A robot's torso has one side wall per arm, 200 a year, and each carries a shoulder drive on its outer face. With the shoulder axis as datum, x forward and z up, the drive, 74 mm across, needs a 59 mm pilot, four M4 on a 66.5 mm circle, the first 45 degrees from upward, and on the same circle two 3 mm dowels, 112.5 degrees either side of upward. The wall stands on a waist plate at z −239, held by M4 from below at x ±48; a neck plate butts on its inner face, held by M4 at x ±48, z 14. Computer, circuit board and shells screw to its front and rear edges, at x ±60, with M3 at z −209, −175, −85 and −20. An outstretched loaded arm bends the wall sideways with 35 N m, and the drive's peak is 82 N m.

All the neighbours meet either the face or the edges of one flat wall, so this is 8 mm aluminium plate: laser-cut, then bored and reamed for the drive and tapped in a jig along its edges. Eight millimetres leaves 2 mm beside an M4 thread in the lower edge, and I wouldn't go under that.

The plate is 120 mm wide to put its edges where computer and board need them, and 278 mm high, ending 2 mm above the drive. The upper corners are cut off.

Three windows, two of 76 × 44 mm and a 56 mm circle, save 0.19 kg. They leave 22 mm at each side, deeper than the edge threads reach. If all 35 N m came down to those two 22 × 8 mm strips, they would see 75 MPa, well within 6061-T6. The drive's own torque acts in the plane of the plate and hardly loads it.

The part in build123d (millimetres):

```python
"""Trunk plate. The left plate; the right one is the same, turned about z.

Here z starts at the floor, which puts the shoulder axis at z 1335, and y at the robot's middle, which puts the plate's outer face at y 51.
"""

import math
from dataclasses import dataclass
from build123d import *

PITCH = {2: 0.4, 2.5: 0.45, 3: 0.5, 4: 0.7, 5: 0.8, 6: 1.0, 8: 1.25, 10: 1.5}
CLEAR = {2: 2.4, 2.2: 2.6, 2.5: 2.9, 2.9: 3.4, 3: 3.4, 4: 4.5, 5: 5.5, 6: 6.6, 8: 9}
DOWEL_PLAY = 0.1
SLIDE = 0.02


@dataclass(frozen=True)
class Drive:
    size: int
    d: float
    length: float
    flange_d: float
    out_pcd: float
    out_m: float
    out_n: int
    out_pilot: float
    rear_pcd: float
    rear_m: float
    rear_pilot: float
    cable: float
    ratio: int
    rated: float
    peak: float

    dowel = property(lambda s: math.ceil(s.out_m * 0.7))


@dataclass(frozen=True)
class Module(Drive):
    bearing_w: float
    cup_room: float
    spline_z: float
    spline_w: float
    spline_pcd: float
    spline_m: float
    spline_screw: float
    pitch_d: float
    boss_d: float
    boss_t: float
    boss_pcd: float
    boss_m: float
    boss_n: int
    boss_bore: float
    stator_d: float
    stack: float
    winding: float
    gap_d: float
    rotor_bore: float
    motor_nm: float
    journal: float
    ball_d: float
    ball_w: float
    tube_d: float
    tube_wall: float
    floor_t: float
    own_m: float
    brake_l: float
    brake_nm: float
    board_d: float
    board_pcd: float
    board_m: float
    pins: tuple  # dowels: diameter, length at the circular spline, length at the rear, and how far those stand out
    seal: tuple  # outside, width
    washer: tuple  # sheet, free height, fitted height, N
    wire: float  # a phase lead, over its insulation
    lead_slot: tuple  # passes the motor's plug
    magnet_d: float
    code_bore: float
    mouths: tuple  # radii at which the bus's inlet, its outlet and the motor's socket open
    brake_socket: tuple  # its place on the driver board

    spline_d = property(lambda s: s.d - 4)
    spline_end = property(lambda s: s.spline_z + s.spline_w)
    lip = property(lambda s: s.spline_w / 2 - 0.5)
    boss_z = property(lambda s: s.bearing_w + 0.8)
    front_z = property(lambda s: s.spline_end + 1.4)
    wall_z = property(lambda s: s.front_z + s.ball_w)
    stack_z = property(lambda s: s.wall_z + 0.6 + s.winding)
    rear_z = property(lambda s: s.stack_z + s.stack + 1.5)
    spigot_z = property(lambda s: s.stack_z + s.stack + s.winding + 0.7)
    split_z = property(lambda s: s.spigot_z + 2)
    floor_z = property(lambda s: s.spigot_z + s.floor_t)
    ring_z = property(lambda s: s.floor_z + s.brake_l + 0.3)
    shaft_end = property(lambda s: s.ring_z + CODE_HUB)
    magnet_z = property(lambda s: s.shaft_end + 0.3)
    board_z = property(lambda s: s.ring_z + 4.2)
    nose_d = property(lambda s: s.journal - 0.5)
    flat_x = property(lambda s: s.nose_d / 2 - 0.04 * s.journal)
    tail_d = property(lambda s: s.journal - 1 if s.brake_l else s.journal)  # the shaft's rear end, and its thread
    tail_flat = property(lambda s: s.tail_d / 2 - 0.04 * s.journal)
    hub_z = property(lambda s: s.floor_z + 0.3)
    hub_flats = property(lambda s: s.journal + 2)
    nut_z = property(lambda s: s.ring_z - 5 if s.brake_l else s.rear_z + s.ball_w)
    nut_d = property(lambda s: s.journal + 1.6)
    thread_z = property(lambda s: s.nut_z + (s.shaft_end - s.nut_z) / 3)  # ahead of it the nut's bore is plain, and centres it
    code_d = property(lambda s: min(s.board_pcd - 2 * s.board_m - 1, s.code_bore + 12))
    tube_z = property(lambda s: s.boss_z - 2.5)
    track_d = property(lambda s: s.tube_d - SLIDE)
    cord = property(lambda s: 0.5 if s.size < 17 else 1)
    guide_t = property(lambda s: 4 if s.size < 17 else 6)
    seat_d = property(lambda s: s.ball_d + SLIDE)
    pocket_z = property(lambda s: s.rear_z + s.ball_w + s.washer[2])
    pin_z = property(lambda s: s.length + s.pins[3] - s.pins[2])
    shaft_bore = property(lambda s: s.tube_d + 0.5)
    bush_d = property(lambda s: s.tube_d + 1)
    brake_screw = property(lambda s: 14 if s.size > 20 else 10)
    brake_seat = property(lambda s: s.spigot_z + s.brake_screw)
    room_d = property(lambda s: s.rear_pilot - 3)
    lead_r = property(lambda s: min(s.room_d, s.stator_d - 3) / 2 - s.lead_slot[1] / 2 - 0.8)


SIZE_20 = Module(20, d=74, length=83, flange_d=50, out_pcd=41, out_m=4, out_n=6, out_pilot=20, rear_pcd=66.5, rear_m=4, rear_pilot=59, cable=4, ratio=100, rated=37, peak=82,
                 bearing_w=12, cup_room=56, spline_z=30, spline_w=7.5, spline_pcd=62, spline_m=3, spline_screw=35, pitch_d=50.8, boss_d=32, boss_t=2.5, boss_pcd=24, boss_m=4, boss_n=8, boss_bore=13,
                 stator_d=60, stack=10, winding=4.5, gap_d=43, rotor_bore=33, motor_nm=0.5, journal=15, ball_d=21, ball_w=4, tube_d=10, tube_wall=1,
                 floor_t=3.6, own_m=2.5, brake_l=9, brake_nm=0.6, board_d=46, board_pcd=38, board_m=2.5,
                 pins=(3, 10, 28, 4), seal=(14, 3), washer=(0.2, 1.8, 1, 15), wire=1.4, lead_slot=(12, 4), magnet_d=19, code_bore=22, mouths=(14.7, 12, 14.7), brake_socket=(11.4, -2.2))
PIN_ANGLE = 112.5
CODE_HUB = 1
HIP_Z = 922
PELVIS_RISE = 83
TRUNK_T = 8
TRUNK_D = 120
NECK_PLATE_Z = 1345
COMPUTER_Z = 1205
COMPUTER_HOLES = 90
FAN_Z = 1200
SHOULDER_Z = 1335
A1_Y = 134
X, Y, Z = Vector(1, 0, 0), Vector(0, 1, 0), Vector(0, 0, 1)
DOWN = (Align.CENTER, Align.CENTER, Align.MAX)
WAIST_Z = HIP_Z + PELVIS_RISE + SIZE_20.length
TRUNK_Y = A1_Y - SIZE_20.length


def frame(at, z=Z, x=None):
    """A place whose z points along z."""
    z = Vector(z)
    return Plane(origin=tuple(at), z_dir=z, x_dir=x or (Y if abs(z.X) > 0.9 else X - z * z.X)).location


def circle_of(pcd, count, start=0.0, z=0.0, out=Z):
    """Places on a bolt circle."""
    turns = [math.radians(start + 360 * k / count) for k in range(count)]
    return [frame((pcd / 2 * math.cos(t), pcd / 2 * math.sin(t), z), out) for t in turns]


def holes(places, d, depth):
    """Holes that go in at each place, against its z."""
    with Locations(*places):
        Cylinder(d / 2, depth, align=DOWN, mode=Mode.SUBTRACT)


def tapped(places, m, reach):
    """Blind threads for screws that reach so far in."""
    holes(places, m, reach + 2 * PITCH[m])
    holes(places, m - PITCH[m], reach + 5 * PITCH[m])


def polygon(points, radius=0.0):
    area = sum(a[0] * b[1] - a[1] * b[0] for a, b in zip(points, points[1:] + points[:1]))
    with BuildSketch() as sketch:
        Polygon(*(points if area > 0 else points[::-1]), align=None)
        if radius:
            fillet(sketch.vertices(), radius)
    return sketch.sketch


def out_bolts(drive, z=0.0, out=Z):
    return circle_of(drive.out_pcd, drive.out_n, 180 / drive.out_n, z, out)


def rear_bolts(drive, z=0.0, out=Z):
    return circle_of(drive.rear_pcd, 4, 45, z, out)


def rear_pins(drive, z=0.0):
    """Two dowels run from the motor housing through the rear housing into the link, and carry the joint's torque."""
    return [place for k in (-1, 1) for place in circle_of(drive.rear_pcd, 1, k * PIN_ANGLE, z)]


def seat(drive, rear, at, keyhole=0.0):
    """In a sketch: the pilot bore, screw and dowel holes for a drive's rear or output face. The keyhole, toward -x of at, lets the cable pass the drive."""
    with Locations(at):
        Circle((drive.rear_pilot if rear else drive.out_pilot) / 2, mode=Mode.SUBTRACT)
        with Locations(*(rear_bolts(drive) if rear else out_bolts(drive))):
            Circle(CLEAR[drive.rear_m if rear else drive.out_m] / 2, mode=Mode.SUBTRACT)
        if not rear:
            with Locations((drive.out_pcd / 2, 0)):
                Circle((drive.dowel + DOWEL_PLAY) / 2, mode=Mode.SUBTRACT)
        elif drive.size:
            with Locations(*rear_pins(drive)):
                Circle((drive.pins[0] + SLIDE) / 2, mode=Mode.SUBTRACT)
        if keyhole:
            with Locations((-keyhole / 2, 0)):
                SlotOverall(keyhole, math.ceil(1.5 * drive.cable + 1), mode=Mode.SUBTRACT)


def side_y():
    return TRUNK_Y - TRUNK_T / 2


def waist_bolts():
    return [frame((x, y, WAIST_Z), -Z) for x in (-48, 48) for y in (-side_y(), side_y())]


def neck_plate_bolts(side, y):
    return [frame((x, side * y, NECK_PLATE_Z + TRUNK_T / 2), Y * side) for x in (-48, 48)]


def edge_places(way, heights, sides=(-1, 1), out=0.0):
    return [frame((way * (TRUNK_D / 2 + out), y * side_y(), z), X * way) for y in sides for z in heights]


def trunk_screws(way, sides=(-1, 1), out=0.0):
    return edge_places(way, (WAIST_Z + 38, SHOULDER_Z - 20), sides, out)


def computer_bolts(sides=(-1, 1), out=0.0):
    return edge_places(1, (COMPUTER_Z - COMPUTER_HOLES / 2, COMPUTER_Z + COMPUTER_HOLES / 2), sides, out)


def chest_board_bolts(sides=(-1, 1), out=0.0):
    return edge_places(-1, (COMPUTER_Z - COMPUTER_HOLES / 2, COMPUTER_Z + COMPUTER_HOLES / 2), sides, out)


def trunk_plate_threads():
    return [([p * Pos(0, 0, -TRUNK_T) for p in waist_bolts() if p.position.Y > 0], 4, 8),
            (trunk_screws(1, (1,)) + trunk_screws(-1, (1,)) + computer_bolts((1,)) + chest_board_bolts((1,)), 3, 6.5)]


low, top, w = WAIST_Z + TRUNK_T, SHOULDER_Z + SIZE_20.d / 2 + 2, TRUNK_D / 2
with BuildPart() as plate:
    with BuildSketch(Plane.XZ.offset(-TRUNK_Y)):
        add(polygon([(-w, low), (w, low), (w, top - 14), (w - 24, top), (24 - w, top), (-w, top - 14)]))
        seat(SIZE_20, True, Pos(0, SHOULDER_Z) * Rot(0, 0, 90))
        with Locations((0, FAN_Z)):
            Circle(28, mode=Mode.SUBTRACT)
        with Locations((0, FAN_Z - 62), (0, FAN_Z + 64)):
            RectangleRounded(76, 44, 12, mode=Mode.SUBTRACT)
    extrude(amount=TRUNK_T)
    holes(neck_plate_bolts(1, TRUNK_Y), CLEAR[4], TRUNK_T)
    for threads_in_edges in trunk_plate_threads():
        tapped(*threads_in_edges)

result = plate.part
```
